- What it does: closes the open side of a sliding block, where a ball carriage sits between two posts.
- Datum: the block's floor, and the middle of its 74 mm length.
- Posts: one at each end, 6 mm wide and 21 mm high, with flat faces in one plane.
- Threads: M3, 8 mm deep, one in each post, 34 mm from the middle and 13 mm above the floor. The stock screw is M3 × 10.
- The floor runs out 3 mm past the posts' faces, under the part.
- An arm passes 28 mm above the floor and must not be touched.
- It moves slowly with the block and bears only handling.
- Laboratory air. Five a year.

A flat plate across both posts does the job. It is cut by laser from 4 mm aluminium 6061-T6. With an M3 × 10 screw, that thickness leaves 6 mm of thread in the post, twice the screw's diameter, and the tip stays clear of the bottom.

The plate is 76 mm long, 1 mm past the block at each end. It is 20.8 mm high and sits 0.2 mm above the floor, so that the screws set its place and the floor doesn't. Its top is then level with the posts, 7 mm below the arm.

Two 3.4 mm holes lie 34 mm either side of the middle. They are smaller than the sheet is thick, so they are drilled after the outline is cut.

The part in build123d (millimetres):

```python
"""Side plate, drawn lying flat: y runs up from its lower edge, which sits SIDE_GAP above the block's floor, and x from the middle of the block's length."""

from build123d import *

CLEAR = {2: 2.4, 3: 3.4, 4: 4.5, 5: 5.5, 6: 6.6, 8: 9, 10: 10.5, 12: 12.5}
BLOCK_L = 74
BLOCK_POSTS = 21
SIDE_SCREWS = (34, 13)
SIDE_T = 4
SIDE_GAP = 0.2

with BuildPart() as side:
    with BuildSketch():
        Rectangle(BLOCK_L + 2, BLOCK_POSTS - SIDE_GAP, align=(Align.CENTER, Align.MIN))
        with Locations(*[(a * SIDE_SCREWS[0], SIDE_SCREWS[1] - SIDE_GAP) for a in (1, -1)]):
            Circle(CLEAR[3] / 2, mode=Mode.SUBTRACT)
    extrude(amount=SIDE_T)

result = side.part
```
